- Joins the wet lower tube of a hanging nozzle bar to the dry tube above it, and shuts the top of the wet one.
- Both tubes are stainless 304 and share one axis, which is the datum. Above: 50 × 50 × 2 mm. Below: 50 × 30 × 3 mm, its narrow side across the direction of travel.
- The wet tube holds spray mix at 5 bar, and must not leak into the dry one.
- A person pushing the bar's foot sideways bends this joint with up to 42 Nm.
- Vines brush past: no sharp corners.
- Copper and sulphur sprays, inside and out.
- 240 a year.

The two tubes do not line up across the travel: the upper walls stand 24 mm from the axis, the lower ones 13.5 mm. The plate between them has to carry the bending over that step of 10.5 mm. From the upper walls, 42 Nm comes as 42 / 0.048 = 0.88 kN, which bends the plate with 9.2 Nm. At 2 mm thick and 60 mm wide it would see 230 MPa, more than 304 can be relied on to bear. At 3 mm it is about 100 MPa. Pressure hardly counts: 5 bar over a 24 mm opening adds some 16 MPa.

It is laser cut from 304, so it welds to both tubes and resists the sprays alike. The square of 60 mm leaves a 5 mm ledge round the upper tube for the weld. The plate has no hole, so the wet tube is shut by solid metal. The corners are rounded by 8 mm for the vines.

CAD program (CadQuery, mm):

```python
"""Bar lid."""

import cadquery as cq

BOOM_BEAM = (50, 80, 3)
FORK = BOOM_BEAM[0]
HANGER = (FORK, FORK, 2)
BAR_CAP_T = 3


def make_bar_lid():
    half = HANGER[0] / 2 + 5
    return (
        cq.Workplane("XY")
        .rect(2 * half, 2 * half)
        .extrude(BAR_CAP_T)
        .edges("|Z")
        .fillet(8)
    )


result = make_bar_lid()
```
